Close the inner side of a robot's right gear arm, which swings by 25.6° on a 4 mm pin 66 mm ahead of the axle and 15 below. From the axle, with depths outboard from the arm's inner face, the lid carries a 13 × 5 mm bearing at 2 to 7 mm, the ends of two 2.5 mm gear pins from 1 mm (35.8 ahead and 4 below, with its gear from 2.6 mm; 22.7 ahead and 8.3 above, with its gear from 6.7 mm), and a 75 g motor on its inner face, 44 ahead and 10 above, with a 10 mm register and two M2.5 holes 16 mm apart on a line rising 30° rearward; the case meets it at 2 mm, its 2 mm wall following circles of radius 23 at the axle, 10 (8 behind, 16 above), 16 at the motor and 6 at the pivot, with screws 59.5 ahead and 4 below, 21 and 19 below, 33.2 and 23 above, and 12.5 behind and 21.3 above. The housing wall that holds the pivot pin's inner end stands 3.8 mm inboard of the arm's inner face. A spring loop of 0.9 mm wire, 5.2 mm inside, pulls rearward with 18 N, 31 above and about 48 ahead, and at full drop the arm must land on a ledge 29 below and 33 behind the axle's raised place; 2,000 a year.

One flat piece can locate motor, pins and bearing together, so on this side the gear centres depend on a single mould. Glass-filled nylon holds them and takes the pressed bearing in a 12.96 mm seat.

The plate is 2 mm thick. A lip 1.2 mm high fits inside the case's wall with 0.15 mm to spare and keeps grease in. The pins slide into holes of 2.54 mm, whose bosses stop 0.1 mm short of the gears.

Two arms grow from the same plate. The horn has an open notch on its front side, so the spring's loop drops on from above. At the case's edge it is 6.8 mm wide, and 18 N at 5 mm gives about 6 MPa. The tail ends in a 4 mm radius that meets the ledge at full drop. A boss reaching 3.6 mm inboard lengthens the pivot's bearing, which steadies the arm against the wheel's sideways tilt.

The model, in FreeCAD:

```python
"""Right gear lid, drawn as the left one and mirrored at the end.

The origin is on the axle, at the arm's inner face; y is up and z outboard. x runs rearward in the drawing, and ahead in the mirrored result.
"""

import math

import FreeCAD as App
import Part
from FreeCAD import Vector

SIDES = (1, -1)  # toward +x, toward -x
DRAFT = 0.6
CLEAR_SMALL = 2.6

FLOOR_Z = 7
WHEEL_D = 72
AXLE_Z = WHEEL_D / 2
ARM_X = 86
ARM_WALL = 2
PIVOT, MOTOR, HORN = (-66, -15), (-44, 10), (-48, 31)  # from the axle, rearward and up
STAGES = [(0.5, 12, 53), (0.6, 12, 48), (0.7, 15, 54)]  # module, pinion, wheel: 63.6 in all; every mesh has straight teeth
GEAR_W = [(2.6, 6.1), (6.7, 10.7), (11.4, 17.4)]  # where each stage's wheel lies in the arm
GEAR_PIN = 2.5
PIVOT_PIN = 4
ARM_SCREWS = [(-59.5, -4), (-21, -19), (12.5, 21.3), (-33.2, 23)]
ARM_ROUNDS = [(*PIVOT, 6), (0, 0, 23), (8, 16, 10), (*MOTOR, 16)]  # the arm's outline is a band round these
TAIL_Y, TAIL_R = 33, 4  # where the arm's tail lands on the module's cover at full drop
IDLER_ANGLE = 160
BEARING = (6, 13, 5)  # 686
BEARING_W = (2, 22)
MOTOR_SCREW = 8
DROP = 2 * math.degrees(math.atan2(-PIVOT[1], -PIVOT[0]))  # 30 mm at the wheel
BOX_X = (80, 131)
HORN_BACK = 3.5
HORN_HEAD = 4.5
HORN_NECK = 3.2


def prism(face, height):
    return face.extrude(Vector(0, 0, height))


def boss(place, d, z0, z1, draft=DRAFT):
    """A round boss, d across at z1 and wider by the draft at z0, where it starts."""
    height = abs(z1 - z0)
    foot = d / 2 + height * math.tan(math.radians(draft))
    return Part.makeCone(foot, d / 2, height, Vector(*place, z0), Vector(0, 0, z1 - z0))


def bore(place, d, z0, z1):
    return Part.makeCylinder(d / 2, z1 - z0, Vector(*place, z0))


def pilot(place, d, mouth, floor, lead=0.4):
    """A straight hole with a lead-in at its mouth."""
    hole = bore(place, d, floor, mouth - lead)
    return hole.fuse(Part.makeCone(d / 2, d / 2 + lead, lead, Vector(*place, mouth - lead)))


def turn(vector, angle):
    """The vector turned about z."""
    return App.Rotation(Vector(0, 0, 1), angle).multVec(vector)


def gear_centres():
    """Motor, first gear, idler and axle."""
    a, b, c = [module * (pinion + wheel) / 2 for module, pinion, wheel in STAGES]
    idler = turn(Vector(c, 0, 0), IDLER_ANGLE)
    way = idler - Vector(*MOTOR, 0)
    angle = math.degrees(math.acos((a * a + way.Length ** 2 - b * b) / (2 * a * way.Length)))
    first = Vector(*MOTOR, 0) + turn(way * (a / way.Length), -angle)
    return [MOTOR, (first.x, first.y), (idler.x, idler.y), (0, 0)]


def heading(a, b):
    return math.degrees(math.atan2(b[1] - a[1], b[0] - a[0]))


def motor_turn():
    """The motor's screws stand square to the first mesh."""
    return heading(*gear_centres()[:2]) + 90


def swung(point, angle=DROP):
    """Where a point of the arm lies when the wheel has dropped."""
    pivot = Vector(*PIVOT, 0)
    moved = pivot + turn(Vector(*point, 0) - pivot, -angle)
    return moved.x, moved.y


def band(rounds, inset=0):
    """The face within a band round circles (x, y, r) that are listed anticlockwise."""
    rounds = [(x, y, r - inset) for x, y, r in rounds]
    normals = [math.radians(heading(a, b)) - math.acos((a[2] - b[2]) / math.dist(a[:2], b[:2])) for a, b in zip(rounds, rounds[1:] + rounds[:1])]

    def on(c, a):
        return Vector(c[0] + c[2] * math.cos(a), c[1] + c[2] * math.sin(a), 0)

    edges = []
    for k, c in enumerate(rounds):
        a, b = normals[k - 1], normals[k]
        edges.append(Part.Arc(on(c, a), on(c, a + (b - a) % (2 * math.pi) / 2), on(c, b)).toShape())
        edges.append(Part.makeLine(on(c, b), on(rounds[(k + 1) % len(rounds)], b)))
    return Part.Face(Part.Wire(edges))


def make_left_gear_lid():
    (_, first, idler, axle), (x, y) = gear_centres(), HORN
    arm = prism(band(ARM_ROUNDS), ARM_WALL)

    # the horn, whose notch takes the spring's loop from the front, and the tail that ends the drop
    back = x + HORN_BACK
    head, neck = back - HORN_HEAD, back - HORN_NECK
    corners = [(head - 8, y - 13), (back, y - 13), (back, y + 4), (head, y + 4), (head, y + 1.8), (neck, y + 0.8), (neck, y - 0.8), (head, y - 1.8)]
    outline = Part.makePolygon([Vector(*corner, 0) for corner in corners + corners[:1]])
    horn = prism(Part.Face(outline), ARM_WALL)
    horn = horn.makeFillet(0.6, [e for e in horn.Edges if e.BoundBox.ZLength > ARM_WALL / 2])
    tail_end = swung((TAIL_Y, FLOOR_Z + TAIL_R - AXLE_Z), -DROP)
    tail = prism(band([(*ARM_ROUNDS[2][:2], 8), (*tail_end, TAIL_R)]), ARM_WALL)

    # the lip inside the case's wall
    lip = prism(band(ARM_ROUNDS, ARM_WALL + 0.15), 1.2)
    gaps = [prism(band(ARM_ROUNDS, ARM_WALL + 1.25), 1.2)]
    gaps += [bore(place, 6.4, 0, 1.2) for place in ARM_SCREWS]
    gaps.append(bore(PIVOT, 14, 0, 1.2))
    for gap in gaps:
        lip = lip.cut(gap)
    lip = lip.translated(Vector(0, 0, ARM_WALL))

    bearing_top = BEARING_W[0] + BEARING[2]
    bosses = [boss(axle, BEARING[1] + 3.6, ARM_WALL, bearing_top)]
    holes = [
        pilot(axle, BEARING[1] - 0.04, bearing_top, BEARING_W[0]),
        bore(axle, BEARING[1] - 2, BEARING_W[0] - 0.6, BEARING_W[0]),
    ]
    for place, top in ((first, GEAR_W[0][0] - 0.1), (idler, GEAR_W[1][0] - 0.1)):
        bosses.append(boss(place, 5.4, ARM_WALL, top))
        holes.append(pilot(place, GEAR_PIN + 0.04, top, 0.9, 0.3))
    bosses.append(boss(PIVOT, 8.6, 0, BOX_X[0] - ARM_X + 2.4))
    holes.append(bore(PIVOT, PIVOT_PIN + 0.15, -5, 5))
    holes.append(bore(MOTOR, 10.1, 0, ARM_WALL))
    for side in SIDES:
        screw = Vector(*MOTOR, 0) + turn(Vector(side * MOTOR_SCREW, 0, 0), motor_turn())
        holes.append(bore((screw.x, screw.y), 2.8, 0, ARM_WALL))
    holes += [bore(place, CLEAR_SMALL, 0, ARM_WALL) for place in ARM_SCREWS]

    lid = arm.multiFuse([horn, tail, lip] + bosses).removeSplitter()
    for hole in holes:
        lid = lid.cut(hole)
    return lid


shape = make_left_gear_lid()

result = shape.mirror(Vector(0, 0, 0), Vector(1, 0, 0))
Part.show(result)
```
